An immersion heater enters a steam vessel from inside through its dished bottom, and this piece gives it a tight, level seat at 0.24 MPa and 134 °C. The heater is one rigid loop with two M16 x 1.5 bushes 56 mm apart, each 28 mm long below a collar of 28 mm diameter, with an O-ring of 16 x 2.5 mm under the collar and an 8 mm nut below. The bottom is 2 mm stainless 304 sheet with an inner radius of 350 mm; from its lowest inner point, the line of the bushes lies 60 mm to the rear, and the collars should sit 13 mm up. The piece stays wet; 2,000 a year.

Two separate bosses would each tilt a little in welding, and a rigid heater can't follow. So one plate of stainless 304 seats both bushes on a single flat face. It has round ends, 84 x 28 mm, as wide as the collars.

The thickness follows from the dish. Under the plate the sheet climbs from 1 mm at its lowest outer edge to 9 mm at its highest inner edge. With its top at 13 mm, a plate of 15 mm stands at least 3 mm proud on both sides, room for a weld all round. Plate and nut take 23 of the bush's 28 mm.

The outline is laser-cut. Both 16.5 mm bores and their recesses are then milled in one set-up, which keeps them level and at the right distance. Each recess is 22.4 mm wide and 2 mm deep: the O-ring is squeezed by 0.5 mm, 20%, and the collar lands on metal.

The model, in CadQuery:

```python
"""Heater seat, top up; the origin is the middle of its underside, 60 mm to the rear of the bottom's lowest inner point and 2 mm below it."""

import cadquery as cq

HEATER_X = 28
SEAT_L = 84
SEAT_W = 28
SEAT_T = 15
SEAT_BORE, ORING_SEAT = 16.5, (22.4, 2)  # for a bush M16 x 1.5 and an O-ring 16 x 2.5

result = (
    cq.Workplane("XY")
    .slot2D(SEAT_L, SEAT_W)
    .extrude(SEAT_T)
    .faces(">Z")
    .workplane(origin=(0, 0, SEAT_T))
    .pushPoints([(-HEATER_X, 0), (HEATER_X, 0)])
    .cboreHole(SEAT_BORE, *ORING_SEAT)
)
```
